One piece has to be both the last gear of a wheel-drive unit and the shaft that carries the wheel. Heights count along its axis from the underside of the lower bearing. That bearing (5 x 8 x 2.5 mm) sits on a fixed post inside the gear, so its outer ring turns with the part. The upper bearing (6 x 10 x 2.5 mm) lies from 9.2 to 11.7 mm in the housing. An acetal pinion (11 teeth, module 0.5, shifted +0.35) drives from 11.0 mm away, with teeth from 1.6 to 6.0 mm; above it a wheel of 14.6 mm diameter turns on the same pin up to 8.6 mm. The road wheel fits over the last 3.4 mm of a standard 25-tooth, 5.9 mm servo spline that ends at 16.6 mm, and is held by a 2.9 x 8 mm tapping screw, whose head seats 1.6 mm beyond the spline. Stall torque is 0.35 N m, and a hand may push 20 N sideways on the tyre's edge, 37 mm out. Yearly quantity: 20,000.

A shaft that overhangs its bearing and takes a screw thread needs a stiff plastic, so this is nylon with 30% glass. Moulding teeth, journal and spline in one mould half keeps them on one axis.

The pinion and the 11.0 mm centres fix 33 teeth, 3.9 mm wide. The hub below is 10.4 mm across and leaves 1.2 mm of wall round the lower bearing. The upper journal is 0.04 mm over the bearing's bore, for a light push fit against a shoulder.

Between gear and shoulder the shaft is 6.9 mm thick and passes the neighbouring wheel by about 0.25 mm. A core from below and a 12 mm recess round the shaft keep thick lumps out of the moulding.

The shaft's weakest section is the spline's 5.4 mm root round the 2.3 mm screw hole. At stall it sees 350 N mm / 30 mm³ = 12 MPa. The push bends it with 740 N mm / 15 mm³ = 50 MPa, which this nylon bears.

The teeth are loaded harder still. At stall they carry 350 N mm / 8.25 mm = 42 N, which with a form factor of 0.36 bends a tooth with 42 N / (3.9 mm x 0.5 mm x 0.36) = 60 MPa. In room air this nylon breaks at about 100 MPa, so they hold.

CAD program (CadQuery, mm):

```python
"""Output gear. The spline points to +z; the lower bearing's underside, from which the brief counts heights, is at z = 27.4."""

import math
import cadquery as cq

DRAFT, FINE_DRAFT = 1, 0.5
HUB_L = 3.4
SPLINE_TEETH = 25
SPLINE_D = 5.9
SPLINE_ROOT = 5.4
WHEEL_SCREW = (2.9, 8)
SPLINE_TOP = 44
STAGES = ((0.3, 12, 48), (0.3, 10, 50), (0.4, 10, 35), (0.5, 11, 33))
SHIFT, BACKLASH, WHEEL_ADDENDUM, WHEEL_ROOT_R, PRESSURE_ANGLE = 0.35, 0.12, 1.1, 0.3, 20
OUTPUT_Z = (27.3, 29, 32.9, 36.6)  # hub, teeth, shoulder
OUTPUT_HUB = 10.4
OUTPUT_RECESS = 12
RECESS_DEPTH = 1.2
LOWER_BEARING, UPPER_BEARING = (5, 8, 2.5), (6, 10, 2.5)  # MR85 and MR106
LOWER_BEARING_Z = 27.4
SEAT_TIGHT = 0.04


def turned(*points):
    """A solid of revolution about z from its (radius, z) profile."""
    return cq.Workplane("XZ").polyline(points).close().revolve(360, (0, 0, 0), (0, 1, 0))


def narrowing(height, degrees):
    """What a draft takes off the radius over a height."""
    return height * math.tan(math.radians(degrees))


def polar(r, degrees):
    return r * math.cos(math.radians(degrees)), r * math.sin(math.radians(degrees))


def toothed_ring(count, root, tip, root_share, tip_share):
    """Straight-flanked teeth; the shares are of the pitch, at the tooth's foot and at its tip."""
    corners = ((root, -root_share), (tip, -tip_share), (tip, tip_share), (root, root_share))
    return [polar(radius, (k + share / 2) * 360 / count) for k in range(count) for radius, share in corners]


def involute(module, teeth, shift, addendum, thinning, root_r):
    """Outline of spur teeth, the first of them on +x; root_r: how far each flank sweeps out at its root."""
    alpha, pitch = math.radians(PRESSURE_ANGLE), module * teeth / 2
    base, root, tip = pitch * math.cos(alpha), pitch - module * (1.25 - shift), pitch + module * (addendum + shift)
    foot, thickness = max(base, root + 2 * root_r * module), module * (math.pi / 2 + 2 * shift * math.tan(alpha) - thinning)

    def flank(r, middle, side):
        roll = math.acos(min(base / r, 1))
        angle = thickness / 2 / pitch + math.tan(alpha) - alpha - math.tan(roll) + roll
        return cq.Vector(*polar(r, middle + side * math.degrees(angle)))

    def heel(middle, side):
        return flank(root, middle + side * math.degrees(root_r * module / root), side)

    edges = []
    for middle in (k * 360 / teeth for k in range(teeth)):
        sides = []
        for side in (-1, 1):
            start = flank(foot, middle, side)
            sides.append([
                cq.Edge.makeTangentArc(start, -start, heel(middle, side)),
                cq.Edge.makeThreePointArc(start, flank((foot + tip) / 2, middle, side), flank(tip, middle, side)),
            ])
        edges += sides[0]
        edges.append(cq.Edge.makeLine(flank(tip, middle, -1), flank(tip, middle, 1)))
        edges += reversed(sides[1])
        edges.append(cq.Edge.makeLine(heel(middle, 1), heel(middle + 360 / teeth, -1)))
    return cq.Wire.assembleEdges(edges)


foot, step, face, shoulder = OUTPUT_Z
seat, journal_top = LOWER_BEARING_Z + LOWER_BEARING[2], SPLINE_TOP - HUB_L - 0.4
floor = face - RECESS_DEPTH
module, _, teeth = STAGES[3]

hub = cq.Workplane("XY", origin=(0, 0, foot)).circle(OUTPUT_HUB / 2).extrude(step - foot)
wheel = (
    cq.Workplane("XY")
    .add(involute(module, teeth, -SHIFT, WHEEL_ADDENDUM, BACKLASH, WHEEL_ROOT_R))
    .toPending()
    .extrude(face - step)
    .translate((0, 0, step))
)
recess = turned(
    (0, floor),
    (OUTPUT_RECESS / 2 - narrowing(RECESS_DEPTH, 2), floor),
    (OUTPUT_RECESS / 2, face),
    (0, face),
)

neck_r = (UPPER_BEARING[0] + 0.9) / 2
bearing_r = (UPPER_BEARING[0] + SEAT_TIGHT) / 2
journal = turned(
    (0, floor),
    (neck_r, floor),
    (neck_r - narrowing(shoulder - floor, FINE_DRAFT), shoulder),
    (bearing_r, shoulder),
    (bearing_r, shoulder + UPPER_BEARING[2]),
    (SPLINE_D / 2, shoulder + UPPER_BEARING[2]),
    (SPLINE_D / 2, journal_top),
    (0, journal_top),
)
spline = (
    cq.Workplane("XY", origin=(0, 0, journal_top))
    .polyline(toothed_ring(SPLINE_TEETH, SPLINE_ROOT / 2, SPLINE_D / 2, 0.75, 0.25))
    .close()
    .extrude(SPLINE_TOP - journal_top)
)

# lower bearing's seat with its lead-in, the relief above it and the drafted core
pocket_r = (LOWER_BEARING[1] + 0.02) / 2
mouth_r = LOWER_BEARING[1] / 2 + 0.3
relief_r = (LOWER_BEARING[1] - 1.2) / 2
core_top = shoulder - 1.6
bore = turned(
    (0, foot),
    (mouth_r, foot),
    (pocket_r, foot + mouth_r - pocket_r),
    (pocket_r, seat),
    (relief_r, seat),
    (relief_r, seat + 0.4),
    (3.4 / 2 - narrowing(0.4, DRAFT), seat + 0.4),
    (3.4 / 2 - narrowing(core_top - seat, DRAFT), core_top),
    (0, core_top),
)

result = (
    hub.union(wheel)
    .cut(recess)
    .union(journal)
    .edges("%CIRCLE")
    .edges(cq.selectors.BoxSelector((-1, -1, floor - 0.01), (1, 1, floor + 0.01)))
    .fillet(0.5)
    .union(spline)
    .cut(bore)
    .faces(">Z")
    .workplane(origin=(0, 0, SPLINE_TOP))
    .hole(0.8 * WHEEL_SCREW[0], WHEEL_SCREW[1] - 0.4)
)
```
